When a prosthetic thumb pinches, its hinge is pushed back against the wearer's own thumb. This part spreads that push; a silicone cushion is bonded over its underside.

Take the hinge axis as origin, x toward the thumb's tip, y to the outside, z along the axis.

- It is carried by a steel anchor with a flat face at y = -2.7, which has an M2.5 thread at x = -5.6, z = 0.
- A link turns about the hinge beside the anchor, between z = 3.5 and 8, with an eye of 2.7 mm radius. It must not rub.
- Push: about 120 N in the hardest pinch.
- No hard point or edge may be felt through the cushion.
- The wearer's thumb falls away to both sides.
- Quantity: 100 a year. Sweat.

Area decides the comfort. A plate of 13 by 21 mm brings 120 N down to 120 / (13 × 21) = 0.44 N/mm², before the cushion spreads it further.

Its middle is flat, to sit on the anchor, and its sides droop by 14° round the thumb, so the load does not end on two edges. Corners have a 4 mm radius and the rim is rounded by 0.8 mm.

At 2.2 mm the plate is thick enough to sink the M2.5 head fully and keep 0.75 mm under the cone. The cushion then covers a smooth face. A shallow hollow of 3 mm radius clears the turning eye by 0.3 mm.

The curved plate is simple to print in resin, and 100 a year would not repay a mould.

CAD program (build123d, mm):

```python
"""Knuckle pad."""

import math
from build123d import *

def polar(centre, radius, angle):
    return (centre[0] + radius * math.cos(math.radians(angle)), centre[1] + radius * math.sin(math.radians(angle)))


def heading(a, b):
    return math.degrees(math.atan2(b[1] - a[1], b[0] - a[0]))


M2 = 2
M2_5 = 2.5
M3 = 3
CLEAR = {M2: 2.2, M2_5: 2.7, M3: 3.2}  # ISO 273 fine
SUNK = {M2: 4.5, M2_5: 5.6}  # ISO 10642 heads
P1 = (0, 0)
THUMB_EYE = 2.7
RING_LINK_ROOT = (3.5, 8)
KNUCKLE_SCREW_X = -5.6
KNUCKLE_X = (-10, 3)
KNUCKLE_HALF = 10.5
KNUCKLE_T = 2.2
KNUCKLE_FLAT, KNUCKLE_DROOP, KNUCKLE_EDGE = 7.4, 14, 0.8


def course(*stations, closed=True):
    """Lines and arcs through stations: (x, y) a corner, (x, y, r) a rounded one, ((x, y), r) a circle that is passed on its right (r < 0: left)."""
    rings = [(s[0], s[1], 0) if isinstance(s[0], tuple) else (s[:2], 0, s[2] if len(s) > 2 else 0) for s in stations]
    pairs = list(zip(rings, rings[1:] + rings[:closed]))
    ways = [heading(a, b) + math.degrees(math.asin((ra - rb) / math.dist(a, b))) for (a, ra, _), (b, rb, _) in pairs]
    bends = []
    for k, (centre, radius, corner) in enumerate(rings):
        come, go = ways[k - 1 if k or closed else 0], ways[min(k, len(ways) - 1)]
        turn = (go - come) % 360 - 360 * (radius < 0) if radius else (go - come + 180) % 360 - 180
        if corner:
            radius = math.copysign(corner, turn)
            centre = polar(centre, radius / math.cos(math.radians(turn / 2)), come + turn / 2 + 90)
        bends.append([polar(centre, radius, come - 90 + turn * part) for part in (0, 0.5, 1)])
    edges = []
    for bend, after in zip(bends, bends[1:] + bends[:closed]):
        if math.dist(bend[0], bend[2]) > 1e-6:
            edges.append(Edge.make_three_point_arc(*bend))
        edges.append(Edge.make_line(bend[2], after[0]))
    return edges


def outline(*stations):
    """The face inside a closed course that runs anticlockwise."""
    return Face(Wire(course(*stations)))


def both_sides(*stations):
    """The face between a row of corners above the x axis and their mirror images."""
    return outline(*[(x, -y, *r) for x, y, *r in stations], *stations[::-1])


def band(edges, thickness):
    """The face of a strip of that thickness about an open course."""
    sides = []
    for off in (thickness / 2, -thickness / 2):
        spots = [[e @ t + (e % t).cross(Vector(0, 0, 1)) * off for t in (0, 0.5, 1)] for e in edges]
        sides.append([Edge.make_line(p[0], p[2]) if e.geom_type == GeomType.LINE else Edge.make_three_point_arc(*p) for e, p in zip(edges, spots)])
    ends = [Edge.make_line(sides[0][k] @ t, sides[1][k] @ t) for k, t in ((0, 0), (-1, 1))]
    return Face(Wire(sides[0] + sides[1] + ends))


def slab(face, z0, z1, mode=Mode.ADD):
    """Extrudes a side view from z0 to z1."""
    return extrude(Pos(0, 0, z0) * face, z1 - z0, dir=(0, 0, 1), mode=mode)


def plan(face, y0=-50, y1=50, mode=Mode.INTERSECT):
    """Extrudes a plan view (x, z) from y0 to y1."""
    return extrude(Plane.XZ.offset(-y0) * face, y1 - y0, dir=(0, 1, 0), mode=mode)


def lengthwise(face, x0=-50, x1=50, mode=Mode.INTERSECT):
    """Extrudes a cross-section (y, z) from x0 to x1."""
    return extrude(Plane.YZ.offset(x0) * face, x1 - x0, dir=(1, 0, 0), mode=mode)


def disc(centre, radius):
    return Pos(*centre) * Face(Wire.make_circle(radius))


def facing(point, angle, z=0):
    """A place in a side view whose z axis points along that angle."""
    return Plane((*point, z), (0, 0, 1), (*polar((0, 0), 1, angle), 0)).location


def bore(place, diameter, depth, above=0):
    """Cuts a hole down a place's z axis."""
    extrude(place * Pos(0, 0, above) * disc((0, 0), diameter / 2), -depth - above, mode=Mode.SUBTRACT)


def countersink(place, diameter, hole):
    with Locations(place):
        Cone(hole / 2, diameter / 2, (diameter - hole) / 2, align=(Align.CENTER, Align.CENTER, Align.MAX), mode=Mode.SUBTRACT)


KNUCKLE_SCREW = facing((KNUCKLE_SCREW_X, -THUMB_EYE), -90)


def knuckle_course(y, half):
    """A line across the knuckle pad at height y; its ends droop round the thumb."""
    knee = KNUCKLE_FLAT - (-THUMB_EYE - y) * math.tan(math.radians(KNUCKLE_DROOP / 2))
    drop = (half - knee) * math.tan(math.radians(KNUCKLE_DROOP))
    return [(y - drop, -half), (y, -knee, 20 + y), (y, knee, 20 + y), (y - drop, half)]


def knuckle_layer(top, thickness, grow):
    """A drooping plate with round corners and a rounded rim."""
    with BuildPart() as layer:
        lengthwise(band(course(*knuckle_course(top - thickness / 2, KNUCKLE_HALF + 4), closed=False), thickness), mode=Mode.ADD)
        plan(both_sides((KNUCKLE_X[0] - grow, KNUCKLE_HALF + grow, 4 + grow), (KNUCKLE_X[1] + grow, KNUCKLE_HALF + grow, 4 + grow)))
        fillet([edge for edge in layer.edges() if abs((edge % 0.5).Y) < 0.9 and not (abs((edge % 0.5).X) > 0.999 and abs(edge.center().Z) < KNUCKLE_HALF - 0.1)], KNUCKLE_EDGE)
    return layer.part


layer = knuckle_layer(-THUMB_EYE, KNUCKLE_T, 0)
with BuildPart() as pad:
    add(layer)
    slab(disc(P1, THUMB_EYE + 0.3), RING_LINK_ROOT[0] - 0.3, RING_LINK_ROOT[1] + 0.3, Mode.SUBTRACT)
    bore(KNUCKLE_SCREW, CLEAR[M2_5], 0, KNUCKLE_T)
    countersink(KNUCKLE_SCREW * Pos(0, 0, KNUCKLE_T), SUNK[M2_5], CLEAR[M2_5])

result = pad.part
```
